- Lifts one corner of a 25 kg spraying drone; it turns anticlockwise seen from above.
- Datum: the motor's top face, 32 mm across, on the rotor axis.
- Motor: a central spigot of 7.96 mm, 8 mm high, and four M3 tapped holes on a 21 mm circle. A 30 mm metal cap under the screw heads clamps the hub from above.
- Duty: 61 N at 3,750 rpm in hover; 105 N near 4,800 rpm for seconds, with about 2.9 N m.
- Hover power matters: use a large disc. Neighbouring rotor axes are 1,000 mm apart, and tips should clear by 250 mm or more.
- Wet with chemicals, up to 40 °C.
- Field crews replace it often, so it must be cheap.
- 400 a year.

Low price for a part that wears leads to one-piece injection moulding in glass-filled nylon. The diameter is 686 mm, which leaves 314 mm between tips. The chord peaks at 53 mm, and the pitch falls from 19 degrees inboard to 6 at the tip.

Wet nylon fatigues, so the roots set the shape. Each is about 31 mm wide and 11 mm deep and meets the 34 mm hub with a 6 mm radius. The blades rise 1 degree, so that their outward pull offsets part of the lift's bending. I estimate about 20 MPa at the blend at full thrust. The edges of the screw holes come closer to the 30 MPa I allow, so a wet spin test must confirm them.

Solid 11 mm roots would sink in the mould. Five drafted flutes from below leave ribs under a skin of about 3.5 mm.

The screw holes are 4.97 mm, for pressed-in 5 mm steel sleeves that take the clamping instead of the nylon.

CAD program (build123d, mm):

```python
"""Anticlockwise propeller."""

import math
from build123d import *

HUB_D, HUB_H, HUB_PILOT, HUB_PCD, HUB_CROWN, HUB_BLEND = 34, 12, 8, 21, 1, 6
HUB_ANGLES = range(0, 360, 90)  # a screw stands behind each root, between its two middle ribs
HUB_SLEEVE, HUB_SLEEVE_GRIP = 5, 0.03  # steel sleeves take the clamp of the hub screws
BLADE = [(6, 15, -15, 11, 0, 1), (24, 15.5, -16.5, 10.5, 3, 0.9), (46, 16, -22, 7.6, 15, 0.2), (70, 18, -30, 5.4, 19, 0), (95, 20, -33, 4.6, 19, 0), (125, 21, -31, 4.3, 16, 0),
         (165, 22, -26, 4, 13, 0), (220, 22, -19, 3.4, 9.5, 0), (275, 19, -13, 2.8, 7.5, 0), (320, 14.5, -9, 2.2, 6.5, 0), (334, 11, -7.5, 1.9, 6.2, 0), (343, 2, -7, 1.6, 6, 0)]
BLADE_EDGE, BLADE_CAMBER, BLADE_SECTIONS = 0.9, 0.035, 32
BLADE_CONE = 1  # degrees that the blades rise from the hub, so that their pull offsets the bending from lift
AEROFOIL = [(0, 0, 0), (0.03, 0.45, 0.5), (0.1, 0.78, 0.82), (0.3, 1, 1), (0.55, 0.82, 1), (0.8, 0.42, 0.93), (0.93, 0.15, 0.6), (1, 0, 0)]
CORING = [(5, 11, -0.5), (5, 5.8, 1), (15, 0, 2.5), (5, -5.8, 4.5), (5, -11, 8.5)]
CORING_W, CORING_L, CORING_SKIN, CORING_DRAFT, CORING_R = 2.6, 80, 3.5, 1, 0.8
UP = (Align.CENTER, Align.CENTER, Align.MIN)


def blade_point(r, lead, trail, thick, pitch, root, sense, share, foil=0, oval=0, up=0):
    """At a share of the chord: on the mean line, or on the upper or lower face. Sense 1 turns anticlockwise."""
    y, body = lead + (trail - lead) * share, foil + (oval - foil) * root
    camber = BLADE_CAMBER * (lead - trail) * 4 * share * (1 - share) * (1 - root)
    rise = (r - HUB_D / 2) * math.tan(math.radians(BLADE_CONE))
    return Vector(r, sense * y, y * math.tan(math.radians(pitch)) + camber + rise + up * (BLADE_EDGE + (thick - BLADE_EDGE) * body) / 2)


def blade_section(row, sense):
    """A cambered aerofoil with a land at each edge; it fills out to an oval at the root."""
    top, bottom = ([blade_point(*row, sense, *share, up) for share in AEROFOIL] for up in (1, -1))
    steps = [math.sqrt(s) for s, *_ in AEROFOIL]
    return Wire([Edge.make_spline(top, parameters=steps), Edge.make_line(top[-1], bottom[-1]), Edge.make_spline(bottom, parameters=steps), Edge.make_line(bottom[0], top[0])])


def root_flute(x, y, fall):
    """The room of one flute: drafted sides, and a rounded floor that runs out of the blade's underside."""
    with BuildPart() as part:
        with BuildSketch(Plane.XY.offset(-HUB_H)), Locations((x, y)):
            SlotOverall(CORING_L, CORING_W, align=(Align.MIN, Align.CENTER))
        extrude(amount=2 * HUB_H, taper=CORING_DRAFT)
        split(bisect_by=Plane(Pos(x, y, HUB_H / 2 - CORING_SKIN) * Rot(0, fall, 0)), keep=Keep.BOTTOM)
        fillet(part.faces().sort_by(Axis.Z)[-1].edges(), CORING_R)
    return part.part


def root_flutes(sense):
    return [Rot(0, 0, turn) * root_flute(x, sense * y, fall) for x, y, fall in CORING for turn in (0, 180)]


def propeller_blank(sense):
    """Two blades with deep roots on a hub, as moulded but for the flutes; z = 0 is the middle of the hub."""
    blade = Solid.make_loft([blade_section(row, sense) for row in even(BLADE, BLADE_SECTIONS)])
    end_r = HUB_D / 2 - HUB_CROWN
    with BuildPart() as part:
        with BuildSketch(Plane.YZ):  # the rim is crowned, for draft both ways
            with BuildLine():
                ThreePointArc((end_r, -HUB_H), (HUB_D / 2, 0), (end_r, HUB_H))
                Polyline((end_r, HUB_H), (0, HUB_H), (0, -HUB_H), (end_r, -HUB_H))
            make_face()
        revolve(axis=Axis.Z)
        with PolarLocations(0, 2):
            add(blade)
        fillet(part.edges(Select.NEW), HUB_BLEND)
        with Locations(*[face.offset(HUB_H / 2) for face in (Plane.XY, -Plane.XY)]):  # the blends run out in the hub's two faces
            Cylinder(HUB_D / 2 + HUB_BLEND, HUB_H, align=UP, mode=Mode.SUBTRACT)
        with PolarLocations(HUB_PCD / 2, len(HUB_ANGLES)):
            Hole(HUB_SLEEVE / 2 - 0.25)
    return part.part


def even(rows, count):
    """Rows at even steps, on curves that pass through the given ones and never overshoot them."""
    steps = [math.hypot(b[0] - a[0], max(abs(v - u) for u, v in zip(a[1:], b[1:]))) for a, b in zip(rows, rows[1:])]
    rates = [[(v - u) / h for u, v in zip(a, b)] for a, b, h in zip(rows, rows[1:], steps)]
    slopes = [rates[0], *([2 * p * q / (p + q) if p * q > 0 else 0 for p, q in zip(a, b)] for a, b in zip(rates, rates[1:])), rates[-1]]
    out = []
    for i in range(count):
        s, k = i * sum(steps) / (count - 1), 0
        while k < len(steps) - 1 and s > steps[k]:
            s, k = s - steps[k], k + 1
        t, h = s / steps[k], steps[k]
        out.append([(1 + 2 * t) * (1 - t) ** 2 * a + t * (1 - t) ** 2 * h * p + t * t * (3 - 2 * t) * b + t * t * (t - 1) * h * q for a, b, p, q in zip(rows[k], rows[k + 1], slopes[k], slopes[k + 1])])
    return out


sense = 1

with BuildPart() as part:
    add(propeller_blank(sense))
    add(root_flutes(sense), mode=Mode.SUBTRACT)
    Hole(HUB_PILOT / 2 + 0.01)
    with PolarLocations(HUB_PCD / 2, len(HUB_ANGLES)):
        Hole((HUB_SLEEVE - HUB_SLEEVE_GRIP) / 2)

result = part.part
```
